On a tracked robot the front wheel is moved forward to tension the track. This part is the fixed point that the tensioning screw pushes from.

- Sits on the inner face of an upright 6061 aluminium plate, behind the wheel's axis.
- The screw is a stainless M6 x 30 cap screw that points forward. It pushes on the rear edge of a sliding plate 8 thick, which lies against the same face.
- That edge is 42 mm behind the axis in mid-position and moves 5 mm either way.
- Push: up to 1,000 N, so that neither run of the track goes slack at full drive.
- The screw is turned from behind by hand key, in sand and salt.
- Ten a year.

A small block with one thread is enough. I cut it by laser from 12 mm 6061 plate, 30 high and 14 deep, and weld it to the upright. The bead runs round the upper and lower ends and leaves the middle 14 mm of the front and rear faces bare, since the screw passes 2.5 mm from the upright and its head only 0.5 mm. Of the twelve millimetres, nine carry M6 thread, which gives nine turns in aluminium; the rear three are opened for the screw's unthreaded neck.

The thread's axis is 5.5 mm from the upright. The screw's end then bears almost wholly on the 8 mm sliding plate, and 2.5 mm of metal remain between thread and weld face, or 2 mm where the hole is opened. The push bends the block's foot by 1,000 x 5.5 = 5.5 N m. Only the two welded ends carry this, each 8 mm high; with a modulus of 2 x 8 x 12² / 6 = 384 mm³ that is 14 MPa.

The block's front face is 55 mm behind the wheel's axis. This leaves 8 mm to the plate at its rearmost, and the 30 mm screw just reaches the foremost position as its head meets the block. Its thread ends up to 3 mm short of the head, so in a hole threaded right through it could stop 3 mm too early. The rear 3 mm of the hole are therefore opened to 7 mm. The thread is tapped after welding, since the heat would distort it. In salt a stainless screw seizes in bare aluminium, so its thread is coated with anti-seize paste before it goes in.

The model, in build123d:

```python
"""Jack lug. The upright's face is y = 0, and +z points forward. The block's rear face is z = 0, 67 mm behind the wheel's axis; x = 0 is level with that axis."""

from build123d import *

PLATE = 8
RAIL_IN = 232
LEG_IN = RAIL_IN - PLATE
THICK_PLATE = 12
JACK_Y = LEG_IN - 5.5
NECK_D, NECK_L = 7, 3  # room for the screw's unthreaded neck, so that its head can meet the block


def pins(spots, diameter, start, end, plane=Plane.XY, mode=Mode.ADD):
    """Round features at spots of a plane, between two heights above it."""
    with Locations([plane.location * Pos(*spot, (start + end) / 2) for spot in spots]):
        Cylinder(diameter / 2, abs(end - start), mode=mode)


def holes(spots, diameter, start=-500, end=500, plane=Plane.XY):
    pins(spots, diameter, start, end, plane, Mode.SUBTRACT)


with BuildPart() as lug:
    Box(30, 14, THICK_PLATE, align=(Align.CENTER, Align.MIN, Align.MIN))
    holes([(0, LEG_IN - JACK_Y)], 6)
    holes([(0, LEG_IN - JACK_Y)], NECK_D, 0, NECK_L)

result = lug.part
```
